- Three of these carry the small gear shafts in a gearbox: 18,000 a year.
- Seat: an 8 mm bore in aluminium, with a flat at least 12.7 mm across round it. For two of the three, the wall is only 5 mm thick and nothing may come through. For the third it is 4.5 mm thick and open behind.
- Shaft: hardened steel journal, 4.96 mm. Its shoulder is at least 6 mm across and runs on the bush, 1.5 mm above the flat. The last 1 mm of journal before the shoulder has a relief groove and is taken to carry nothing.
- Radial load up to 150 N at 77 r/min, or 100 N at 333 r/min. Axial load 12 N.
- Greased once, at assembly.

This bush has to take load both round the shaft and on its end face, so it has a flange. The flange is 1.5 mm thick, which puts the running face at the right height, and 11 mm across. No separate thrust washer is needed.

The shank is 4.5 mm long. It ends 0.5 mm inside the two 5 mm walls and flush with the third. The whole bore is 6 mm long. Without the chamfer and the shaft's relief, 4.7 mm carries load: 150 / (5 × 4.7) = 6.4 MPa. Oil-filled sintered bronze suits that at these low speeds, and the oil in its pores backs up the single greasing.

At 18,000 a year it is pressed and sized to finished dimensions. The shank is 8.025 mm, a light press in its seat, which closes the 5 mm bore by about 0.01 mm. About 0.03 mm of running play is left. Chamfers of 0.3 mm ease both the pressing-in and the shaft.

CAD program (FreeCAD, mm):

```python
"""Countershaft bush."""

import FreeCAD as App
import Part
from FreeCAD import Vector

PUNCH_LAND = 0.2  # the flat at the foot of a pressed chamfer
JOURNAL_D = 5
BUSH_SEAT, BUSH_GRIP, BUSH_SHANK = 8, 0.025, 4.5
BUSH_FLANGE_D, BUSH_FLANGE = 11, 1.5


def turned(profile):
    """A solid of revolution from (diameter, z) corners, about the Z axis."""
    points = [Vector(d / 2, 0, z) for d, z in profile]
    face = Part.Face(Part.makePolygon(points + points[:1]))
    return face.revolve(Vector(0, 0, 0), Vector(0, 0, 1), 360)


def flanged_bush(bore, d, shank, flange_d, flange, c):
    """The flange's seating face is at z = 0 and the shank points down."""
    return turned([(bore + 2 * c, flange), (bore, flange - c), (bore, c - shank), (bore + 2 * c, -shank), (d - 2 * c, -shank), (d, c - shank),
                   (d, 0), (flange_d, 0), (flange_d, flange - c), (flange_d - 2 * PUNCH_LAND, flange - c), (flange_d - 2 * (PUNCH_LAND + c), flange)])


COUNTERSHAFT_BUSH = dict(bore=JOURNAL_D, d=BUSH_SEAT + BUSH_GRIP, shank=BUSH_SHANK, flange_d=BUSH_FLANGE_D, flange=BUSH_FLANGE, c=0.3)

result = flanged_bush(**COUNTERSHAFT_BUSH)
Part.show(result)
```
